This panel closes the left rear corner of a cleaning robot's body. Positions are x to the left of the middle, y behind the rear axle and z above the floor. A rear cover at y 332 ends at x 333; it is flat but for its sides, which bend forward with this panel's corner, by under 1 mm at the foot and 11 mm at the top. Below, the wheel-arch cover ends along a line from y 42, z 553 to y 244, z 453, and from there level to the rear; its side is at x 436 and its rear reaches y 342. The top cover hangs outside the panel, down to z 966. In front lies the side cover's opening, whose rim rises from y 55, z 508 toward y 240, z 1090; that cover's edge runs 14 mm inside the rim. The panel is held from a post's front face at y 223, at z 725 and 835. It meets splashes and light knocks. Sixty a year.

A large, thin, curved panel at this volume suits vacuum forming, here in 3.5 mm ABS, trimmed by router afterwards. The sheet leaves its tool sideways, so every surface has to lean away from that direction.

The rear is the difficult side, since it has to run into a cover that at its foot lies almost along the pull. I round the corner by 110 mm. The panel is then still curving where it ends at x 335, with about 5° of draft at its foot and more above. The side leans in by 4.5°.

Gaps to the rear and wheel-arch covers are 2 mm. Toward the rear the wheel-arch cover also stands up to 10 mm further out, so water that runs down the panel there drips behind that cover and out below. The top runs up to z 985, 19 mm behind the top cover, so water sheds outward. Along the side cover's opening the sheet turns inward, with 20° of draft, to a depth of 33 mm on its outer face, which stiffens the free edge and closes the view past the gap. The router's cut along the pull would by itself leave a tip behind that face, about 44 mm deep and as sharp as 17°, where hands reach in when the side cover is off. A second cut, from the panel's inside, takes the tip back to a depth of 38 mm, which leaves a blunt edge 2 mm wide.

CAD program (CadQuery, mm):

```python
"""Pillar left."""

import math
import cadquery as cq

WALL = 3.5  # formed ABS
SEAM = 2
PILLAR_SEAM = ((42, 553), (244, 453))
REAR_PANEL_X = 335  # where this panel ends, beside the rear cover
BAY = [(-1000, 411), (55, 508, 125), (240, 1090), (-1000, 1090)]  # the opening that the side cover fills
BAY_DEPTH = 45
BAY_DRAFT = 20
BAY_LIP = 12
LIP_DEPTH = 38  # where the lip's tip is cut off
CREASE_R = 5
PILLAR_X, PILLAR_LEAN, PILLAR_REAR, PILLAR_R, PILLAR_TOP = 435, 4.5, 332, 110, 985


def sin(degrees):
    return math.sin(math.radians(degrees))


def cos(degrees):
    return math.cos(math.radians(degrees))


def tan(degrees):
    return math.tan(math.radians(degrees))


def outline(plane, corners, height=0):
    """A closed outline over the plane from corners (u, v) or (u, v, radius), the first of them sharp."""
    points = [cq.Vector(c[0], c[1]) for c in corners]
    wire = cq.Workplane(plane).workplane(offset=height).moveTo(points[0].x, points[0].y)
    for k in range(1, len(corners)):
        p = points[k]
        if len(corners[k]) == 2:
            wire = wire.lineTo(p.x, p.y)
            continue
        r = corners[k][2]
        a, b = (points[k - 1] - p).normalized(), (points[(k + 1) % len(points)] - p).normalized()
        half = a.getAngle(b) / 2
        start, end = p + a * (r / math.tan(half)), p + b * (r / math.tan(half))
        middle = p + (a + b).normalized() * (r / math.sin(half) - r)
        wire = wire.lineTo(start.x, start.y).threePointArc((middle.x, middle.y), (end.x, end.y))
    return wire.close()


def shrunk(corners, by):
    """The corners of the outline that lies so far inside (convex, counterclockwise)."""
    points = [cq.Vector(c[0], c[1]) for c in corners]
    moved = []
    for k, corner in enumerate(corners):
        a, b = (points[k] - points[k - 1]).normalized(), (points[(k + 1) % len(points)] - points[k]).normalized()
        p = points[k] + cq.Vector(-a.y - b.y, a.x + b.x) * (by / (1 + a.dot(b)))
        moved.append((p.x, p.y, *(r - by for r in corner[2:])))
    return moved


# the leaning side plane, on which u is y and v is, near enough, z
PILLAR = cq.Plane(
    origin=(PILLAR_X + PILLAR_SEAM[1][1] * tan(PILLAR_LEAN), 0, 0),
    xDir=(0, 1, 0),
    normal=(cos(PILLAR_LEAN), 0, sin(PILLAR_LEAN)),
)


def bay_room(inset, root=5):
    """The drafted pocket's room, its faces moved out by inset."""
    wires = [
        outline(PILLAR, shrunk(BAY, level * tan(BAY_DRAFT) - inset / cos(BAY_DRAFT)), -level).val()
        for level in (-root, BAY_DEPTH + inset)
    ]
    return cq.Workplane(obj=cq.Solid.makeLoft(wires, True))


def pillar_skin(inset):
    """The body behind the pillar's surface, moved in by inset."""

    def on_rim(edge):
        p = PILLAR.toLocalCoords(edge.Center())
        return abs(p.z + inset) < 0.01 and -1100 < p.x < PILLAR_REAR - PILLAR_R - 1 and 400 < p.y < 1100

    corner = PILLAR.toWorldCoords((PILLAR_REAR - inset, 700, -inset)).toTuple()
    return (
        cq.Workplane(PILLAR)
        .workplane(offset=-inset)
        .moveTo(-1300, -100)
        .rect(PILLAR_REAR - inset + 1300, 1600, centered=False)
        .extrude(-400)
        .edges(cq.selectors.NearestToPointSelector(corner))
        .fillet(PILLAR_R - inset)
        .cut(bay_room(inset))
        .edges()
        .filter(on_rim)
        .fillet(CREASE_R - inset)
    )


def bay_edge(by):
    """The bay's outline seen from the side, so far inside its rim."""
    depth = by / tan(BAY_DRAFT)
    return [(y, PILLAR.toWorldCoords((y, v, -depth)).z, *r) for y, v, *r in shrunk(BAY, by)]


def seam_point(seam, z):
    (y0, z0), (y1, z1) = seam
    return y0 + (y1 - y0) * (z - z0) / (z1 - z0), z


def pillar_trim():
    (y, z), (y0, z0) = PILLAR_SEAM[1], seam_point(PILLAR_SEAM, 620)
    corners = [(y0, z0 + SEAM), (y, z + SEAM, 20), (400, z + SEAM), (400, PILLAR_TOP), (y0, PILLAR_TOP)]
    bay = outline("YZ", bay_edge(BAY_LIP), REAR_PANEL_X - 10).extrude(300)
    return outline("YZ", corners, REAR_PANEL_X).extrude(200).cut(bay)


def make_pillar_left():
    pillar = pillar_skin(0).intersect(pillar_trim()).cut(pillar_skin(WALL))
    # a blunt edge, since hands reach in past it
    tip = outline(PILLAR, BAY, -LIP_DEPTH).extrude(LIP_DEPTH - BAY_DEPTH - 2 * WALL)
    return pillar.cut(tip)


result = make_pillar_left()
```
